One wet finger should open the lid of a pool robot, and a push should shut it. The latch rides in the lid's front edge and turns by up to 12° about a cross axis, the datum, in two 4.3 mm eyes at 31 to 34 mm from the middle. The eyes are open at the top, and the lid's underside, about 2.5 above the axis, closes them. On the body a fixed bar, 2.5 mm thick, has its underside 15.8 below the axis; two slots in it, 13.4 wide, sit 22 to each side and end 3.7 ahead of the axis. A spring 13 behind the axis pushes up with 4 N shut and about 7 N open. A stop above, 22 behind, lies 3.2 over the axis. The lid begins 3.5 ahead, and the body's surface passes 3 to 5 above in the middle. For the finger the body has a recess, 91 wide, whose floor lies 13.3 below the axis; a thin wall on it, 14.2 ahead, reaches up to 2.9 under the body's surface. Turned over with a full basket, the lid pulls with about 10 N. Pool water, sun; 30,000 a year.

Pivots, hooks and finger plate can be one piece if the plastic is tough and slides well: moulded acetal. Plain acetal turns chalky and brittle in the sun, so the grade must be a UV-stabilised copolymer.

The finger plate is 88 mm wide, flush with the body, and starts 21 mm ahead of the axis. Opening against 7 N at 13 mm takes about 4.3 N at its front edge.

Two hooks reach 2 mm under the bar. A turn of 12° moves their tips about 3.4 mm forward, so they come free. Their upper faces slope down toward the tips: flat ones would rise into the bar as they swing and jam. Their undersides are ramps, so the lid snaps shut when pushed.

A barb under a plate would normally need a slide. Here a window above each barb lets a blade of the mould reach down and form it, with sides leaning about 3° where the halves shut. A tail carries a peg for the spring and a post for the stop. Trunnions of 4 mm turn freely in the eyes.

The model, in build123d:

```python
"""Latch, drawn in its place in the cleaner: x = 0 is the middle, the front is toward -y and z is up. Its axis is the line y = 73, z = 270.8."""

from functools import cache
from math import atan2, cos, radians, tan
from build123d import *

WALL = 2.5
DRAFT = 1.0
RIB_DRAFT = 0.6
SHUT_OFF = 3.2  # the lean of the edges at which a mould's halves shut on each other
ROOF_STEP, ROOF_HALF = 60, 130
ROOF_ROWS = [(262, 20), (277, 12), (280, 9), (279, 7), (279, 8), (277, 11), (271, 16)]
LID_PLAN = [(47, 69.5), (64, 78), (121, 78), (131, 83), (180, 83)]
LATCH_HALF = 44
LATCH_FRONT_Y = 52
LATCH_Y = 73
LATCH_Z = 270.8
RECESS_Z = 257.5
HOOK_X = 22
HOOK_W = 8
CATCH_Y = 69.3
LATCH_TAIL_Z, LATCH_STOP_Y, LATCH_STOP_Z, LATCH_SPRING_Y = 269.3, 95, 274, 86


def slope(angle):
    return tan(radians(angle))


def slab(x0, x1, y0, y1, z0, z1):
    return Solid.make_box(abs(x1 - x0), abs(y1 - y0), abs(z1 - z0), Plane((min(x0, x1), min(y0, y1), min(z0, z1))))


def peg(start, end, d, draft=RIB_DRAFT):
    """A round boss or core pin, d across at its start and narrowing by its draft."""
    way = Vector(end) - Vector(start)
    plane = Plane(origin=start, z_dir=way)
    if not draft:
        return Solid.make_cylinder(d / 2, way.length, plane)
    return Solid.make_cone(d / 2, d / 2 - way.length * slope(draft), way.length, plane)


def post(at, z0, z1, d, draft=RIB_DRAFT):
    return peg((*at, z0), (*at, z1), d, draft)


def rectangle(length, width, r=0, at=(0, 0)):
    return [(at[0] + sx * length / 2, at[1] + sy * width / 2, r) for sx, sy in ((1, -1), (1, 1), (-1, 1), (-1, -1))]


def corners(points, grow=0):
    """Start, middle and end of each rounded corner of a polygon of (x, y, radius), grown outward."""
    spots = [Vector(p[0], p[1]) for p in points]
    hand = 1 if sum(a.cross(b).Z for a, b in zip(spots, spots[1:] + spots[:1])) > 0 else -1
    out = []
    for k, p in enumerate(points):
        a, b = (spots[k] - spots[k - 1]).normalized(), (spots[(k + 1) % len(spots)] - spots[k]).normalized()
        turn = atan2(a.cross(b).Z, a.dot(b))
        tip = spots[k] + Vector(a.Y + b.Y, -a.X - b.X) * (hand * grow / (1 + a.dot(b)))
        r = max(p[2] + grow * hand * (1 if turn > 0 else -1), 0.3) if len(p) > 2 and p[2] else 0
        leg = r * tan(abs(turn) / 2)
        out.append((tip - a * leg, tip + (b - a).normalized() * (r / cos(turn / 2) - r), tip + b * leg))
    return out


def outline(points, grow=0):
    bends, edges = corners(points, grow), []
    for bend, following in zip(bends, bends[1:] + bends[:1]):
        if (bend[0] - bend[2]).length > 1e-6:
            edges.append(Edge.make_three_point_arc(*bend))
        edges.append(Edge.make_line(bend[2], following[0]))
    return Wire(edges)


def prism(points, z0, z1, draft=DRAFT, grow=0, plane=Plane.XY):
    """A rounded polygon drawn at z0 and extruded to z1, narrowing by its draft."""
    first = plane.offset(z0).location * outline(points, grow)
    if not draft:
        return Solid.extrude(Face(first), plane.z_dir * (z1 - z0))
    return Solid.make_loft([first, plane.offset(z1).location * outline(points, grow - abs(z1 - z0) * slope(draft))], ruled=True)


def blend(controls, t, closed=False):
    """A point of the smooth curve that a row of control points spans; t counts them from 0."""
    count = len(controls)
    k = int(t // 1) if closed else min(max(int(t), 0), count - 2)
    if closed:
        near = [controls[(k + i) % count] for i in (-1, 0, 1, 2)]
    else:
        past = lambda end, before: [2 * a - b for a, b in zip(end, before)]
        near = [past(*controls[:2]), *controls, past(controls[-1], controls[-2])][k:k + 4]
    f = t - k
    weights = ((1 - f) ** 3, 3 * f ** 3 - 6 * f * f + 4, -3 * f ** 3 + 3 * f * f + 3 * f + 1, f ** 3)
    return tuple(sum(w * p[i] for w, p in zip(weights, near)) / 6 for i in range(len(near[0])))


def steps(first, last, count):
    return [first + (last - first) * k / count for k in range(count + 1)]


def closed_by(curve, *points):
    ends = [curve.end_point(), *points, curve.start_point()]
    return Wire([curve, *(Edge.make_line(a, b) for a, b in zip(ends, ends[1:]))])


def roof_z(x, y):
    crown, fall = blend(ROOF_ROWS, y / ROOF_STEP)
    return crown - fall * (x / ROOF_HALF) ** 2


@cache
def sky(inset):
    """All that lies above the roof."""
    arch = lambda y: Edge.make_bezier((-190, y, roof_z(190, y) - inset), (0, y, 2 * roof_z(0, y) - roof_z(190, y) - inset), (190, y, roof_z(190, y) - inset))
    return Solid.make_loft([closed_by(arch(y), Vector(190, y, 320), Vector(-190, y, 320)) for y in steps(0, 360, 8)])


def hook_window(s):
    """The room over a hook's barb, which opens upward from the barb's tip."""
    tip_z, low = RECESS_Z - WALL - 0.6, 5
    return prism(rectangle(HOOK_W, 8, 0, (s * HOOK_X, CATCH_Y - 2)), tip_z - low, LATCH_TAIL_Z + 4, -SHUT_OFF, -low * slope(SHUT_OFF))


back_y = LID_PLAN[0][1] - 1.8
paddle = [(-LATCH_HALF, LATCH_FRONT_Y, 2), (LATCH_HALF, LATCH_FRONT_Y, 2), (LATCH_HALF, back_y), (-LATCH_HALF, back_y)]
cheek_side = [(LATCH_FRONT_Y + 2, 266.5), (back_y - 4, RECESS_Z + 2), (back_y - 0.5, RECESS_Z + 2), (back_y - 0.3, 266.5)]
catch_z = RECESS_Z - WALL - 0.1
stem = [(CATCH_Y - 3.3, 273), (CATCH_Y - 3, catch_z - 5), (CATCH_Y - 0.7, catch_z - 5),
        (CATCH_Y - 0.4, LATCH_TAIL_Z + 1), (back_y - 0.3, LATCH_TAIL_Z + 1), (back_y - 0.3, 273)]
barb = [(CATCH_Y - 2, catch_z - 5), (CATCH_Y - 0.7, catch_z - 5), (CATCH_Y + 2.3, catch_z - 1), (CATCH_Y + 2.3, catch_z - 0.57), (CATCH_Y - 0.2, catch_z),
        (CATCH_Y - 0.4, LATCH_TAIL_Z + 1), (CATCH_Y - 2, LATCH_TAIL_Z + 1)]
with BuildPart() as latch:
    add(prism(paddle, 266.5, 280, DRAFT) - sky(0))
    add(prism(paddle, 266, 280, DRAFT, -2.2) - sky(WALL), mode=Mode.SUBTRACT)
    add(prism([(-30, back_y - 1), (30, back_y - 1), (30, LATCH_Y + 5), (8, LATCH_STOP_Y + 2, 2), (-8, LATCH_STOP_Y + 2, 2), (-30, LATCH_Y + 5)],
              LATCH_TAIL_Z, LATCH_TAIL_Z + WALL, 0))
    add(prism([(back_y - 1, 266.5), (back_y, 266.5), (back_y + 0.3, LATCH_TAIL_Z + 0.5), (back_y - 1, LATCH_TAIL_Z + 0.5)], -30, 30, 0, plane=Plane.YZ))
    for s in (-1, 1):
        add(prism(cheek_side, 0, s * 50, 0, plane=Plane.YZ) & prism(rectangle(2, 40, 0, (s * (LATCH_HALF - 1.1), LATCH_FRONT_Y)), 266.5, RECESS_Z, RIB_DRAFT))
        # hooks, each with a window over its barb, and trunnions
        add(hook_window(s) & slab(0, s * 50, CATCH_Y - 0.45, LATCH_STOP_Y, LATCH_TAIL_Z - 1, LATCH_TAIL_Z + 5), mode=Mode.SUBTRACT)
        add([prism(stem, 0, s * 50, 0, plane=Plane.YZ) & prism(rectangle(HOOK_W + 2.8, 20, 0, (s * HOOK_X, CATCH_Y)), 274, catch_z - 6, RIB_DRAFT),
             prism(barb, 0, s * 50, 0, plane=Plane.YZ) & hook_window(s)])
        add(peg((s * 28, LATCH_Y, LATCH_Z), (s * 36, LATCH_Y, LATCH_Z), 4, 0))
    add([post((0, LATCH_STOP_Y), LATCH_TAIL_Z + 1, LATCH_STOP_Z, 3.5, 0), post((0, LATCH_SPRING_Y), LATCH_TAIL_Z + 1, LATCH_TAIL_Z - 1.5, 4.6, 10)])

result = latch.part
```
